An ultrasonic ranger has to stand beside the rover's arm servo, held by two M3 screws that already clamp another bracket there. Design the piece between them; we need ten a year.

Datum: the middle of the ranger board's back, x to the right seen from its front, y rearward. The mounting surface is flat and lies 24 mm below the board's middle. The screws are at x -17.2, y 34.2 and x -10.2, y 46.3. The board is 45 x 20 mm, with M2 holes on 40 x 15 mm; two opposite corners are enough. Parts on its back stand out 1.6 mm, so it sits on 2 mm spacers. A four-pin plug, 10 mm wide, leaves the back 8.5 mm above the middle. The printed brim of the rover's box lies behind the ranger's left end, from 4 to 7 mm below the board's middle: its straight edge comes from the left front, passes through x -25.4, y 0 and runs on rearward and to the right, at 60° to the board. The box is lowered into place after the ranger. The room in front of the ranger is free. The ranger weighs 9 g. Air is humid, and vibration from the tracks is constant.

With 9 g to hold, stiffness against vibration and cheap making decide this. It is one 2 mm 5052 blank, laser-cut, bent once at a 2 mm inside radius and tumbled. Bare aluminium stands the humidity.

Both screws lie left of the ranger's middle, so the foot is a 22 mm strip on that side only, from x -22 to 0. It runs 56 mm back from the upright's front face, which leaves at least 3 mm of metal round each 3.4 mm hole. The same strip rises as the stem.

At the top the upright widens to 46 x 21 mm, half a millimetre more than the board all round, so it backs and guards the board's edges. A notch 15 mm wide and open at the top lets the plug through; it can be pulled with the ranger in place. Two 2.2 mm holes on a diagonal take the M2 screws.

With a 50 mm foot, which puts the board's back on the datum, the upright's left rear edge clears the box's brim by only 0.08 mm, and the lower left M2 nut by hardly more. The play of the M3 screws in their holes is enough to make them touch, and then the box catches on its way down or rattles against the bracket. So the foot is 56 mm long, with both M3 holes 6 mm farther from the upright. The ranger stands 6 mm ahead of the datum, where the room is free, and the upright clears the brim by 3.1 mm. It needs that much: the screws are only 14 mm apart, and 0.4 mm of play at each, in this bracket and the rover's plate together, can swing the upright's left end 2.4 mm toward the brim.

CAD program (build123d, mm):

```python
"""Ranger bracket.

Its origin is on the upright's front face and the foot's underside, 2 mm behind the middle of the board's back and 24 mm below it.
x and y run as in the brief, and z points up. RANGER, ARM_PIVOT and FRAME_SCREW_Y are places on the rover.
"""

from build123d import *

RIGHT, LEFT = SIDES = (-1, 1)  # here the signs of the two board holes on the diagonal
CLEAR_M2 = 2.2
CLEAR_M3 = 3.4
SHEET = 2
TOP_Z = 85
BEND_R = 2
SIDE_SHEET = 3
FRAME_SCREW_Y = 59
ARM_PIVOT = (-16, 129)
BRACKET_SHEET = SIDE_SHEET
BRACKET_SCREW_XS = (ARM_PIVOT[0] - 7, ARM_PIVOT[0] + 7)
RANGER, RANGER_Z, RANGER_TURN = (-49.2, -94), 112, 30  # 6 mm ahead of the brief's datum, to clear the box's brim
RANGER_BOARD = (45, 20, 1.6)
RANGER_HOLES = (40, 15)
RANGER_FOOT, RANGER_GAP = (56, 22), 2
RANGER_NOTCH = (15, 6)


def bend_section(corner, turn, thick=SHEET, radius=BEND_R):
    """A quarter ring of bent sheet about corner, from the direction turn onward."""
    with BuildSketch() as section:
        with Locations(corner):
            Circle(radius + thick)
            Circle(radius, mode=Mode.SUBTRACT)
            Rectangle(10, 10, rotation=turn, align=(Align.MIN, Align.MIN), mode=Mode.INTERSECT)
    return section.sketch


RANGER_PLACE = Pos(*RANGER, TOP_Z + BRACKET_SHEET) * Rot(0, 0, RANGER_TURN - 90) * Pos(0, RANGER_GAP)
RANGER_RISE = RANGER_Z - TOP_Z - BRACKET_SHEET
RANGER_SCREWS = [(side * RANGER_HOLES[0] / 2, side * RANGER_HOLES[1] / 2) for side in SIDES]


def ranger_bracket_face():
    with BuildSketch() as face:
        with Locations((0, RANGER_RISE)):
            RectangleRounded(RANGER_BOARD[0] + 1, RANGER_BOARD[1] + 1, 2)
        with Locations((0, BEND_R + SHEET)):
            Rectangle(RANGER_FOOT[1], RANGER_RISE - BEND_R - SHEET, align=(Align.MAX, Align.MIN))
        with Locations((0, RANGER_RISE)):
            with Locations((0, RANGER_BOARD[1] / 2)):
                RectangleRounded(RANGER_NOTCH[0], 2 * RANGER_NOTCH[1], 2, mode=Mode.SUBTRACT)
            with Locations(*RANGER_SCREWS):
                Circle(CLEAR_M2 / 2, mode=Mode.SUBTRACT)
    return face.sketch


def ranger_bracket_foot():
    with BuildSketch() as foot:
        with Locations((0, BEND_R + SHEET)):
            Rectangle(RANGER_FOOT[1], RANGER_FOOT[0] - BEND_R - SHEET, align=(Align.MAX, Align.MIN))
        fillet(foot.vertices().group_by(Axis.Y)[-1], 4)
        with Locations(*[(RANGER_PLACE.inverse() * Pos(x, -FRAME_SCREW_Y, TOP_Z + BRACKET_SHEET)).position for x in BRACKET_SCREW_XS]):
            Circle(CLEAR_M3 / 2, mode=Mode.SUBTRACT)
    return foot.sketch


foot = ranger_bracket_foot()
face = ranger_bracket_face()
middle = -RANGER_FOOT[1] / 2
width = RANGER_FOOT[1]
thick = SHEET
radius = BEND_R

with BuildPart() as bracket:
    extrude(foot, amount=thick, dir=(0, 0, 1))
    extrude(Plane.XZ * face, amount=thick, dir=(0, 1, 0))
    with BuildSketch(Plane.YZ.offset(middle)):
        add(bend_section((radius + thick, radius + thick), 180, thick, radius))
    extrude(amount=width / 2, both=True)

result = bracket.part
```
